- Front of a lit sign on top of an indoor kiosk: a coloured oval with a glowing white line round it.
- Datum: the sign's centre.
- It closes a rim of 1.5 mm sheet, 556 wide and 232 high outside, with half-round ends.
- On its front lies a white translucent ring, 14 wide and 3 thick, set in 8 from the outline all round.
- Lamp bars stand about 85 mm behind it. Light should come out through the ring only.
- The sign's middle has to stay in one piece with its edge.
- Load: a cleaner's hand.
- 120 a year.

Light has to pass under the ring but nowhere else, so the face is opaque coloured acrylic with slots along the ring's middle. One continuous slot would cut the oval loose. Eight slots leave webs of 2 mm between them: four straight ones, 160 long, and four arcs of 89° at a radius of 101.

The slots are 6 wide. Under a 14 mm ring that leaves 4 mm on each side to bond it on. But the ring doesn't light up over wide webs: it is 3 mm thick, and light spreads sideways in it by about as much. In webs of 8 to 10 mm the middle would lie 4 to 5 mm from the nearest slot, and the glowing line would have eight dark marks. In a 2 mm web it lies 1 mm away; a slight dimming stays. The slots' ends are square, as round ones would widen the webs toward the slots' sides, and have 0.5 mm corner radii against cracks. Webs that narrow will do, as they hold the oval alone only until the ring is bonded across them. Until then the face is kept flat.

The outline is the rim's own, 556 x 232, so face and rim end flush and the rim's edge has a flat surface to be bonded to. At 3 mm the sheet is stiff enough for wiping. Laser cutting makes outline and slots in one pass and leaves a glossy edge, which is seen here. A moulded face would need a tool that 120 signs a year don't repay.

The part in build123d (millimetres):

```python
"""Sign face. The slots let the light through to the ring."""

from build123d import *

SIGN_W = 556
SIGN_H = 232
SIGN_RING = (8, 14)
SIGN_FACE_T = 3
SLOT_W = 6
SLOT_CORNER = 0.5
WEB = 2  # wide webs would show as dark marks in the ring


def stadium(inset):
    with BuildSketch() as sketch:
        SlotOverall(SIGN_W - 2 * inset, SIGN_H - 2 * inset)
    return sketch.sketch


# The ring's middle is an inset from the outline; the webs cut the line along it into eight slots.
middle, straight = SIGN_RING[0] + SIGN_RING[1] / 2, (SIGN_W - SIGN_H) / 2
with BuildSketch() as slots:
    add(stadium(middle - SLOT_W / 2))
    add(stadium(middle + SLOT_W / 2), mode=Mode.SUBTRACT)
    with GridLocations(straight, 0, 3, 1):
        Rectangle(WEB, SIGN_H, mode=Mode.SUBTRACT)
    Rectangle(SIGN_W, WEB, mode=Mode.SUBTRACT)
    fillet(slots.vertices(), SLOT_CORNER)

with BuildPart() as part:
    with BuildSketch():
        add(stadium(0))
        add(slots.sketch, mode=Mode.SUBTRACT)
    extrude(amount=SIGN_FACE_T)

result = part.part
```
